In a stacker's mast, two lift chains end at fixed M12 studs, and the lift cylinder needs steadying at the same height. One part should do both. It mounts on the rear of a 10 mm vertical plate. The studs stand 10.5 mm behind that face and 58.75 mm either side of centre, and pull up with 3.3 kN each, or 4.8 kN if the forks jam. The cylinder, 60 mm across, has its axis 45.5 mm behind the face. A cable spring's M6 post stands 97.7 mm to the right, in line with the studs. Two windows in the plate, 88 mm high and from 47 to 99 mm either side of centre, leave room for a spanner at the studs' nuts. Moving parts pass 48 mm behind the face, and at 136 mm to each side. 150 are needed a year.

A solid bar across the plate takes both chains and has the depth for a saddle. It is cut by laser from 25 mm S355 with the saddle in its outline, then drilled from the top for the studs and from the edge for its fixings.

The bar is 256 mm long and 30 deep, so it stays 8 mm inside the parts that pass at its ends. M10 screws through the plate hold it at 115 mm either side. Between them the chains bend it with 4.8 kN × 56 mm = 270 N·m. The weakest section is behind the saddle, where 15.5 mm of depth is left: 270 N·m / 1,615 mm³ = 167 MPa, under half the yield. The edges of the stud holes bear more: an estimated 211 MPa at 3.3 kN a chain, and so about 307 if the forks jam, which is still under the yield of 345.

A bought U-bolt pulls the cylinder into the saddle through two 9 mm holes. The studs have 12.5 mm holes and are adjusted by their nuts, so only the M6 and M10 holes are tapped.

The part in build123d (millimetres):

```python
"""Anchor block. The origin is on the cylinder's axis, at the bar's underside.

The plate's rear face is at y = -45.5, z points up, and +x is right as seen from the front of the plate.
"""

from build123d import *

SIDES = (-1, 1)
CLEAR = {3: 3.4, 4: 4.5, 5: 5.5, 6: 6.6, 8: 9, 10: 11, 12: 13.5}


def pair(x, *heights):
    return [(side * x, height) for height in heights for side in SIDES]


def front(y):
    """An upright face at y that looks toward -y; its spots are (x, height)."""
    return Plane.XZ.offset(-y)


SPACER_W = 4.5
BEARING_6004 = (20, 42, 12, 27)
RAIL_TRACK = 71
RAIL_WALL = 10
RAIL_DEPTH = RAIL_TRACK + 2 * RAIL_WALL
CROSSHEAD_W = 80
STRAND_Y = 35
SHEAVE_W = 2 * BEARING_6004[2] + SPACER_W  # width of the wheel that each chain runs over: two bearings and a rib
SHEAVE_X = CROSSHEAD_W / 2 + SPACER_W
CHAIN_X = SHEAVE_X + SHEAVE_W / 2
SHEAVE_STACK = SHEAVE_X + SHEAVE_W + SPACER_W
PULLEY_W = 20
PULLEY_PLAY = 0.2
PULLEY_X = SHEAVE_STACK + PULLEY_PLAY + PULLEY_W / 2
SPRING_ASIDE = 10
BLOCK_T = 25
BLOCK_HALF = 128
BLOCK_DEPTH = 30
BLOCK_SCREW_X = 115
U_BOLT_R = 34
ANCHOR_HOLE = 12.5
BARREL_D = 60
HANGING = (Align.CENTER, Align.CENTER, Align.MAX)


def outline(*corners):
    """A sketch through corners (x, y); a third number rounds that corner."""
    with BuildSketch() as sketch:
        Polygon(*[corner[:2] for corner in corners], align=None)
        for corner in corners:
            if len(corner) > 2:
                fillet(sketch.vertices().sort_by_distance((*corner[:2], 0))[0], corner[2])
    return sketch.sketch


def both_halves(*corners):
    """The corners of a right half, followed by their mirror images."""
    return [*corners, *[(-x, *rest) for x, *rest in reversed(corners) if x]]


def circles(diameter, spots):
    with Locations(*spots):
        Circle(diameter / 2, mode=Mode.SUBTRACT)


def seats(face, spots, height=0):
    """Places on a face, each with its z pointing out of it."""
    return [face.location * Pos(*spot, height) for spot in spots]


def holes(diameter, places, depth):
    with Locations(*places):
        Cylinder(diameter / 2, depth, align=HANGING, mode=Mode.SUBTRACT)


def through(diameter, places, thickness):
    holes(diameter, [place * Pos(0, 0, 1) for place in places], thickness + 2)


BLOCK_FACE, SPRING_AT = front(-RAIL_DEPTH / 2), (PULLEY_X + SPRING_ASIDE, -STRAND_Y)

with BuildPart() as block:
    with BuildSketch():
        add(outline(*both_halves((BLOCK_HALF, -RAIL_DEPTH / 2), (BLOCK_HALF, BLOCK_DEPTH - RAIL_DEPTH / 2, 4))))
        circles(BARREL_D, [(0, 0)])
        circles(ANCHOR_HOLE, pair(CHAIN_X, -STRAND_Y))
        circles(6, [SPRING_AT])
    extrude(amount=BLOCK_T)
    through(CLEAR[8], seats(BLOCK_FACE, pair(U_BOLT_R, BLOCK_T / 2)), BLOCK_DEPTH)
    through(10, seats(BLOCK_FACE, pair(BLOCK_SCREW_X, BLOCK_T / 2)), BLOCK_DEPTH)

result = block.part
```
